Each side of a delivery robot has a wheel carrier that rocks on a shoulder screw. This part holds the screw's inner end in a 3 mm steel wall of the welded chassis.
- Datum: the wall's outer face. The wall has a 20 mm hole.
- Screw: shoulder 16 mm in diameter and 60 long, with a 0.5 mm chamfer at its inner end; M12 thread that begins 4 mm beyond the shoulder and ends at 18.
- A second plate carries the shoulder's other end. Its far face lies 48.5 mm outside the datum, and the screw's head must not touch it.
- The carrier runs 1.25 mm outside the datum, and the 1 mm flange of its bush leaves only 0.25 mm of that, so nothing may stand proud there.
- Radial load: 300 N at peak drive, 1 kN with shocks, in any direction.
- The screw must not work loose; it is drawn up with 35 N m.
- The room behind the wall ends 39 mm from the datum.
- 2,000 a year.

The screw needs a close seat for its shoulder, a floor to be drawn against, and a thread in line with both. A turned part gives all three in one chucking, and steel can be welded into the wall.

The shoulder goes 10 mm deep. It then stands out 50 mm, so the head stays 1.5 mm clear of the second plate. At 35 N m the screw pulls with about 35 / (0.2 x 0.012) = 14.6 kN. The ring between shoulder and thread has some 63 mm², which makes 230 MPa. S235 would be at its yield there, so the material is S355.

Below the floor the M12 thread runs on to the end. With a length of 30 mm the boss covers the screw's tip at 28 and engages all 14 mm of its thread, 9 mm short of the room's end.

A 19.8 mm spigot, 3 mm long, centres the boss in the wall and ends flush with its face. The 25 mm body behind it forms the shoulder for welding.

The model, in CadQuery:

```python
"""Pivot boss. Its face lies on z = 0, flush with the wall's outer face, and its body runs toward -z. The bore carries the pivot screw's shoulder, which is drawn onto its floor with 35 N m."""

import cadquery as cq

SHEET = 3
PIVOT_D = 16
PIVOT_THREAD = 12
BOSS_D, BOSS_L, BOSS_HOLE, BOSS_SEAT = 25, 30, 20, 10  # welded into the wall; the screw's shoulder goes so deep into it


def turned(corners):
    """A solid of revolution about z from corners (radius, z)."""
    return cq.Workplane("XZ").polyline(corners).close().revolve(360, (0, 0), (0, 1))


POST_CHAMFER = 0.5
BOSS_NOSE = [(BOSS_HOLE / 2 - 0.6, 0), (BOSS_HOLE / 2 - 0.1, -0.5), (BOSS_HOLE / 2 - 0.1, -SHEET), (BOSS_D / 2, -SHEET)]
BOSS_BORE = [(PIVOT_D / 2 + 0.4, 0), (PIVOT_D / 2, -0.4), (PIVOT_D / 2, -BOSS_SEAT), (PIVOT_THREAD / 2, -BOSS_SEAT)]

c = POST_CHAMFER

result = turned(BOSS_NOSE + [(BOSS_D / 2, c - BOSS_L), (BOSS_D / 2 - c, -BOSS_L), (PIVOT_THREAD / 2, -BOSS_L)] + BOSS_BORE[::-1])
```
